The wet bench has a hand spray for washing down, and it needs a place to hang on the right wall inside the cabinet. Design the peg. The wall is polypropylene, and there must be no metal, as acid fumes reach it.

The gun has a hanger plate 8 mm thick. When hung, the plate is parallel to the wall with its middle 36 from it. Its slot is 46 long and 15 high with round ends, so the upper edge is flat for 31 mm. The gun hangs by this edge and should stay level, not tip to one side.

Gun and hose weigh less than 1 kg together, so take 10 N. The operator lifts the gun off and puts it back with one gloved hand, often without looking. A knock or a tug at the hose should not slide it off the end.

One per bench, 12 a year.

A round pin would let the gun swing, so the peg is a flat tongue 30 wide under the slot's 31 mm of flat edge. The gun rests along the full width and hangs level.

The tongue is 6 thick and ends 47 from the wall. A lip 2.5 high begins at 41, just 1 mm outside the hanger plate, so the gun must be lifted before it can slide off. Tongue and lip are 8.5 high together, which leaves 6.5 of the slot's height for finding the peg. Bevels of 2 mm on the tip's upper and lower edges lead it in.

At the root, 10 N acts with a lever of 28: 280 / (30 x 6² / 6) = 1.6 MPa, little for PP.

The foot is 30 x 20 and 8 thick, and gives the weld to the wall a longer seam than the bare tongue would. The peg is sawn from PP bar, then milled to its step, lip and bevels from both sides.

The part in CadQuery (millimetres):

```python
"""Gun peg. The wall's face is z = 0, and z runs out from it; y points up, and the gun hangs on the face y = 0."""

import cadquery as cq

WIDTH = 1800
WALL = 10
RIGHT = WIDTH - WALL
GUN_Y = 1754
PEG_W = 30
PEG_T = 6
PEG_LIP = 2.5
PEG_FOOT = 8
PEG_LEAD = 2

lip = RIGHT - GUN_Y + 5
tip = lip + PEG_T

result = (
    cq.Workplane("YZ")
    .polyline([
        (6, 0), (6, PEG_FOOT), (0, PEG_FOOT), (0, lip), (PEG_LIP, lip), (PEG_LIP, tip - PEG_LEAD), (PEG_LIP - PEG_LEAD, tip),
        (PEG_LEAD - PEG_T, tip), (-PEG_T, tip - PEG_LEAD), (-PEG_T, PEG_FOOT), (-14, PEG_FOOT), (-14, 0),
    ])
    .close()
    .extrude(PEG_W / 2, both=True)
)
```
